- We need 400 covers a year for the timing-gear end of a Roots vacuum booster. Each encloses the gears and holds about 1 litre of splash oil.
- Datum: joint face on the end plate, at port height; depths count outward.
- Two gears, 158.4 mm across, turn 76.2 mm above and below the datum, from 33 to 69 mm deep. The lower shaft also carries a 176 mm oil disc, 90 to 93 mm deep, and a screw head that ends at 112 mm.
- The end plate has 10 mm pins 150 mm either side of the datum. Twenty M10 screws reach the housing: eight round each shaft axis on a 148 mm radius, 22.5° apart, and four at ±148, ±53 mm. They pass outside the end plate's rim, which ends 136 mm from each shaft axis, so the flange has nothing under it there and they take only 15 N m. At the pins and at the flange's four corners, pads on the end plate reach out under it.
- Oil stands 141 mm below the datum and must be visible at standstill through a bought M33x2 glass. Filler and drain plugs are M16x1.5.
- Oil reaches 90 °C. If a shaft seal fails, the sump is evacuated: 1 bar from outside.

An oil-tight hood round two gears, with bosses for glass and plugs, suits a sand casting in iron, moulded with its joint face down.

- **Shape:** an oval dome follows both gears. Its sides lean 7.5°, so it draws from the mould, and still clear the oil disc by about 10 mm. At 130 mm deep it clears the screw head by 10 mm.
- **Wall:** 8 mm, with 6.5 mm round the pocket behind the glass and 6 mm under one shallow dimple. Taking the end as a 6 mm plate clamped across 190 mm, 1 bar gives 0.1 × 190² / (2 × 6²) = 50 MPa, which the iron carries.
- **Joint:** a 14 mm flange with an oval groove, 4.6 x 2.7 mm, for a 3.5 mm O-ring. Two M10 threads take jacking screws, which push the cover off its pins.
- **Oil:** the glass is centred on the level, 61 mm to one side. Filler and drain lie above and below the shafts, and gutters inside lead to them.
- A further M24x1.5 plug hole opens in the side.

CAD program (CadQuery, mm):

```python
"""Gear cover."""

import math
import cadquery as cq

CENTRES = 152.4
HALF = CENTRES / 2
DRAFT = 1
CAST_FILLET = 5
EDGE_ROUND = 3
CLEAR = {5: 5.5, 6: 6.6, 8: 9, 10: 11}
COUNTERBORE = {8: 15, 10: 18}
FLANGE_R = 165
EAR_Z = 149
TIE_THREAD, TIE_R, TIES_PER_END, TIE_Z = 10, 148, 8, 53
JACK = (130, 137)
JACK_THREAD = 10
DOWEL_Y = 150
DOWEL_D = 10
FIXTURE_RECESS = (14, 4.5)  # sinks the head of a fixture screw under a joint face
OVAL_RING_R, OVAL_CORD = 129.8, 3.5
GROOVE = {2: (2.7, 1.55), 3: (4, 2.3), 3.5: (4.6, 2.7)}  # width and depth for each cord
GEAR_FLANGE_T = 14
COVER_WALL, TIE_SEAT = 8, 8
DOME_R, DOME_DRAFT, DOME_ROUND = 117, 7.5, 12
GEAR_COVER_DEPTH = 130
BOSS_FLARE = 20
OIL_BOSS_R, OIL_BOSS_FACE, GEAR_OIL_AT = 14, 204, 53
SIDE_PLUG_AT, SIDE_PLUG_Z, SIDE_BOSS_R, SIDE_BOSS_FACE = 37, 21, 19, 129
GLASS_Y, GLASS_Z, GLASS_BOSS_R, GLASS_FACE = 61, -141, 24, 132
DIMPLE_Y, DIMPLE_Z, DIMPLE_R, DIMPLE_DEPTH = 80, -86, 10, 2
GLASS_WALL, SIDE_PLUG_DEPTH = 14, 28
LARGE_PLUG = (24, 1.5, 14, 29, 4, 22, 9, 2, 29)
OIL_PLUG = (16, 1.5, 12, 21, 3, 17, 6, 1.5, 20)
SIGHT_GLASS = (33, 2, 12, 40, 2, 41, 8, 2, 39)
LOW_HEAD = 6  # DIN 7984 M10


def tan(angle):
    return math.tan(math.radians(angle))


def polar(radius, angle):
    return radius * math.cos(math.radians(angle)), radius * math.sin(math.radians(angle))


def circle_of(diameter, count, start):
    return [polar(diameter / 2, start + 360 * k / count) for k in range(count)]


TIES = [(y, s * (HALF + z)) for s in (1, -1) for y, z in circle_of(2 * TIE_R, 2 * TIES_PER_END, 90 / TIES_PER_END)[:TIES_PER_END]]
TIES += [(a * TIE_R, b * TIE_Z) for a in (1, -1) for b in (1, -1)]
COVER_JACKS = [(side * JACK[0], -side * JACK[1]) for side in (1, -1)]


def flange_outline():
    """The oval flange with its four ears."""
    corner = EDGE_ROUND + 1
    rise = EAR_Z + CAST_FILLET - HALF
    neck = math.sqrt((FLANGE_R + CAST_FILLET) ** 2 - rise**2)
    share = FLANGE_R / (FLANGE_R + CAST_FILLET)
    y, z = neck * share, HALF + rise * share
    outline = cq.Workplane("YZ").moveTo(FLANGE_R, corner - EAR_Z)
    for s in (1, -1):
        outline = (
            outline.lineTo(s * FLANGE_R, s * (EAR_Z - corner))
            .tangentArcPoint((s * (FLANGE_R - corner), s * EAR_Z), relative=False)
            .lineTo(s * neck, s * EAR_Z)
            .tangentArcPoint((s * y, s * z), relative=False)
            .tangentArcPoint((-s * y, s * z), relative=False)
            .tangentArcPoint((-s * neck, s * EAR_Z), relative=False)
            .lineTo(-s * (FLANGE_R - corner), s * EAR_Z)
            .tangentArcPoint((-s * FLANGE_R, s * (EAR_Z - corner)), relative=False)
        )
    return outline.close()


def boss_outline(workplane, at, radius, start=0):
    """A round boss at u = at, run back to the parting so that it draws."""
    flare = (at - start) * tan(2 * DRAFT)
    return (
        workplane.moveTo(at, radius)
        .lineTo(start, radius + flare)
        .lineTo(start, -radius - flare)
        .lineTo(at, -radius)
        .tangentArcPoint((at, radius), relative=False)
        .close()
    )


def dome(depth, wall=0):
    """The oval dome of a cover, or the room inside it."""
    radius = lambda x: DOME_R - wall - (x - GEAR_FLANGE_T) * tan(DOME_DRAFT)
    top = depth - wall
    setback = max(DOME_ROUND - wall, CAST_FILLET) * tan((90 - DOME_DRAFT) / 2)
    shoulder = top - polar(setback, DOME_DRAFT)[0]
    half = (
        cq.Workplane("XY", origin=(0, 0, HALF))
        .lineTo(0, radius(0))
        .lineTo(shoulder, radius(shoulder))
        .tangentArcPoint((top, radius(top) - setback), relative=False)
        .lineTo(top, 0)
        .close()
        .extrude(-CENTRES)
        .faces(">Z")
        .wires()
        .toPending()
        .revolve(180, (0, 0), (1, 0))
    )
    return half.union(half.rotate((0, 0, 0), (1, 0, 0), 180))


def cover_boss(middle, way, radius, flare=BOSS_FLARE):
    """A boss that widens from its face down into the dome and runs back to the flange."""
    rise = DOME_R / 2
    foot = cq.Plane(
        origin=(0, middle[1] - way[1] * rise, middle[2] - way[2] * rise),
        xDir=(1, 0, 0),
        normal=way,
    )
    outline = boss_outline(cq.Workplane(foot), middle[0], radius + rise * tan(flare), -rise)
    if way == (0, 0, 1):
        boss = outline.extrude(rise, taper=flare)
    else:
        wide = outline.val()
        narrow = wide.offset2D(-rise * tan(flare), "intersection")[0]
        narrow = narrow.moved(cq.Location(cq.Vector(*way) * rise))
        boss = cq.Workplane(obj=cq.Solid.makeLoft([wide, narrow]))
    return boss.cut(cq.Workplane("YZ").rect(1000, 1000).extrude(-200))


def add_boss(cover, boss):
    """Join a boss to the cover and fillet the corner between them."""

    def in_corner(edge):
        middle = edge.positionAt(0.5)
        point = cq.Vertex.makeVertex(*middle.toTuple())
        return middle.x > 0.01 and all(point.distance(body.val()) < 0.01 for body in (cover, boss))

    return cover.union(boss).edges().filter(in_corner).fillet(CAST_FILLET - 1)


def cover_room(depth, oil_at):
    """The inside of a cover, with the gutters that lead to filler and drain."""
    reach = OIL_BOSS_FACE - OIL_PLUG[2]
    end = reach + 1 - depth * tan(2 * DRAFT)
    gutter = (
        boss_outline(cq.Workplane("XY"), oil_at, OIL_PLUG[0] / 2 + 0.5)
        .extrude(reach + 2, both=True)
        .intersect(
            cq.Workplane("XZ")
            .polyline([(0, reach + 1), (depth, end), (depth, -end), (0, -reach - 1)])
            .close()
            .extrude(OIL_BOSS_R, both=True)
        )
        .edges()
        .filter(lambda e: e.Center().x > 0.01 and abs(e.Center().z) > HALF)
        .fillet(EDGE_ROUND)
    )
    return dome(depth, COVER_WALL).union(gutter)


def gear_cover_casting():
    glass = cq.Location(cq.Plane(origin=(0, GLASS_Y, GLASS_Z), xDir=(0, -1, 1), normal=(1, 0, 0)))
    flare = GEAR_COVER_DEPTH * tan(DRAFT)
    glass_boss = cq.Workplane(
        obj=cq.Solid.makeCone(GLASS_BOSS_R + flare, GLASS_BOSS_R, GLASS_FACE + COVER_WALL).moved(glass)
    )
    pocket_r, pocket_l = SIGHT_GLASS[0] / 2 + 1, GLASS_FACE - GLASS_WALL
    pocket = (
        cq.Workplane(obj=cq.Solid.makeCone(pocket_r + flare, pocket_r, pocket_l).moved(glass))
        .faces(">X")
        .edges()
        .fillet(EDGE_ROUND)
    )

    # a solid cover: dome, bosses and flange
    cover = dome(GEAR_COVER_DEPTH)
    for way in (1, -1):
        cover = add_boss(cover, cover_boss((GEAR_OIL_AT, 0, way * OIL_BOSS_FACE), (0, 0, way), OIL_BOSS_R))
    cover = add_boss(cover, cover_boss((SIDE_PLUG_AT, SIDE_BOSS_FACE, SIDE_PLUG_Z), (0, 1, 0), SIDE_BOSS_R))
    cover = add_boss(cover, glass_boss)
    flange = flange_outline().extrude(GEAR_FLANGE_T, taper=DRAFT).faces(">X").edges().fillet(EDGE_ROUND)
    cover = cover.union(flange)
    face = cover.faces("|X").filter(lambda f: abs(f.Center().x - GEAR_FLANGE_T) < 0.01).val()
    cover = cover.newObject(face.innerWires()[0].Edges()).fillet(EDGE_ROUND)

    dimple = cq.Solid.makeCone(
        DIMPLE_R - DIMPLE_DEPTH,
        DIMPLE_R,
        DIMPLE_DEPTH,
        cq.Vector(GEAR_COVER_DEPTH - DIMPLE_DEPTH, DIMPLE_Y, DIMPLE_Z),
        cq.Vector(1, 0, 0),
    )
    return (
        cover.cut(cq.Workplane("YZ", origin=(GLASS_FACE, 0, 0)).rect(1000, 1000).extrude(100))
        .cut(cq.Workplane(obj=dimple))
        .cut(cover_room(GEAR_COVER_DEPTH, GEAR_OIL_AT))
        .cut(pocket)
    )


def make_gear_cover():
    joint = lambda x=0: cq.Workplane("YZ", origin=(x, 0, 0))
    width, depth = GROOVE[OVAL_CORD]
    inner, outer = OVAL_RING_R - width / 2, OVAL_RING_R + width / 2
    groove = (
        joint()
        .slot2D(CENTRES + 2 * outer, 2 * outer, 90)
        .slot2D(CENTRES + 2 * inner, 2 * inner, 90)
        .extrude(depth)
    )
    cover = (
        gear_cover_casting()
        .cut(groove)
        .cut(joint().pushPoints(TIES).circle(CLEAR[TIE_THREAD] / 2).extrude(TIE_SEAT))
        .cut(
            joint(TIE_SEAT)
            .pushPoints(TIES)
            .circle(COUNTERBORE[TIE_THREAD] / 2)
            .extrude(GEAR_FLANGE_T - TIE_SEAT + LOW_HEAD)
        )
        .cut(joint().pushPoints([(DOWEL_Y, 0), (-DOWEL_Y, 0)]).circle(DOWEL_D / 2).extrude(GEAR_FLANGE_T))
        .cut(joint().pushPoints(COVER_JACKS).circle(JACK_THREAD / 2).extrude(GEAR_FLANGE_T))
    )
    recess_r, recess_l = FIXTURE_RECESS[0] / 2, FIXTURE_RECESS[1]
    recess = (
        cq.Workplane("XY")
        .polyline([(0, 0), (0, recess_r), (recess_l, recess_r), (recess_l + recess_r / tan(118 / 2), 0)])
        .close()
        .revolve(360, (0, 0), (1, 0))
    )
    for y, z in COVER_JACKS:
        cover = cover.cut(recess.translate((0, y, z)))
    # the filler lies over the cover's centre of mass, and takes an eye bolt when the cover comes off:
    # only one threaded M16x1.5, as a common M16 has a pitch of 2 and doesn't hold
    oil_holes = cq.Workplane("XY", origin=(GEAR_OIL_AT, 0, 0)).circle(OIL_PLUG[0] / 2).extrude(OIL_BOSS_FACE, both=True)
    side_hole = (
        cq.Workplane("XZ", origin=(SIDE_PLUG_AT, SIDE_BOSS_FACE, SIDE_PLUG_Z))
        .circle(LARGE_PLUG[0] / 2)
        .extrude(SIDE_PLUG_DEPTH)
    )
    glass_hole = (
        cq.Workplane("YZ", origin=(GLASS_FACE, GLASS_Y, GLASS_Z))
        .circle(SIGHT_GLASS[0] / 2)
        .extrude(-GLASS_WALL - 1)
    )
    return cover.cut(oil_holes).cut(side_hole).cut(glass_hole)


result = make_gear_cover()
```
